A cap is needed to hide the screws and cables on the outer side of a robot's elbow, without visible fastenings and removable for service. It goes on a plate whose outer face is the datum: a boss of 72 mm stands 7 mm high in the middle, and round it a rim, 93.6 mm outside and 88 mm inside, stands 4 mm high with an 89.6 mm groove inside its lowest 2 mm, except within 34° of the direction of the forearm, where metal fills the space but for a 6 mm channel. A cable bundle, 5 mm thick, leaves through it in that direction with its top 1.9 mm above the face, the neighbouring upper arm leaves a round space of 51.2 mm radius, and 300 caps are needed yearly for indoor use.

Snap hooks answer the wish for no visible screws. Moulded, their barbs would be undercuts inside a closed dome. At 300 a year I print the cap in PA12 instead and paint it.

The dome is 100 mm across, so it clears the upper arm by 1.2 mm. It is 13 mm high with a 2 mm wall and a 12 mm edge radius, and covers the boss with 4 mm to spare.

Four hooks, 14 mm wide and 1.4 mm thick, reach down inside the rim. They stand at 45° to the forearm's direction, clear of the filled part. Each barb reaches 0.4 mm behind the rim's bore and is ramped both ways, so the cap can be pushed on and pulled off.

Two notches, 12 mm wide and 2.2 mm high, face each other in the edge. One passes the cables, and the other takes a blade to pry the cap off.

CAD program (CadQuery, mm):

```python
"""Elbow cap. The blue cap; z = 10 is the plate's outer face, and +x the forearm's direction. Four hooks, ramped both ways, snap into the groove of the plate's rim."""

import cadquery as cq

J4_FACE = 44  # from the elbow centre
CABLE_NOTCH = 12
ELBOW_CHEEK_T = 10  # the plate under the cap; t is the height of its outer face
RIM_BORE = 88
CATCH_W = 2
WALL = 2
ELBOW_R = 50
ELBOW_HALF = 67
ELBOW_EDGE = 12
HOOK_W, HOOK_T, HOOK_BARB, CAP_NOTCH = 14, 1.4, 0.5, 2.2  # pushed on with about 60 N, pried off with 25 at a notch that the bent elbow bares


def dished(r, edge, low, high):
    """A drum along z from low to high, its upper edge rounded."""
    return cq.Workplane("XY", origin=(0, 0, low)).circle(r).extrude(high - low).faces(">Z").edges().fillet(edge)


top, foot, r = ELBOW_HALF - J4_FACE, ELBOW_CHEEK_T + 0.3, RIM_BORE / 2 - 0.1
catch = ELBOW_CHEEK_T + CATCH_W + 0.1
hooks = (
    cq.Workplane("XZ")
    .polyline([(r - HOOK_T, foot), (r - 0.3, foot), (r + HOOK_BARB, catch - HOOK_BARB), (r, catch), (r, top - 2.7), (r - HOOK_T, top - 2)])
    .close()
    .revolve(360, (0, 0), (0, 1))
    .intersect(cq.Workplane("XY").polarArray(r, 45, 360, 4).box(10, HOOK_W, 2 * top))
)
notches = (  # one for the trunk, one to pry at
    cq.Workplane("XY", origin=(0, 0, ELBOW_CHEEK_T))
    .pushPoints([(ELBOW_R, 0), (-ELBOW_R, 0)])
    .rect(3 * WALL, CABLE_NOTCH)
    .extrude(CAP_NOTCH)
)
cap = (
    dished(ELBOW_R, ELBOW_EDGE, ELBOW_CHEEK_T, top)
    .cut(dished(ELBOW_R - WALL, ELBOW_EDGE - WALL, 0, top - WALL))
    .union(hooks)
    .cut(notches)
)

result = cap
```
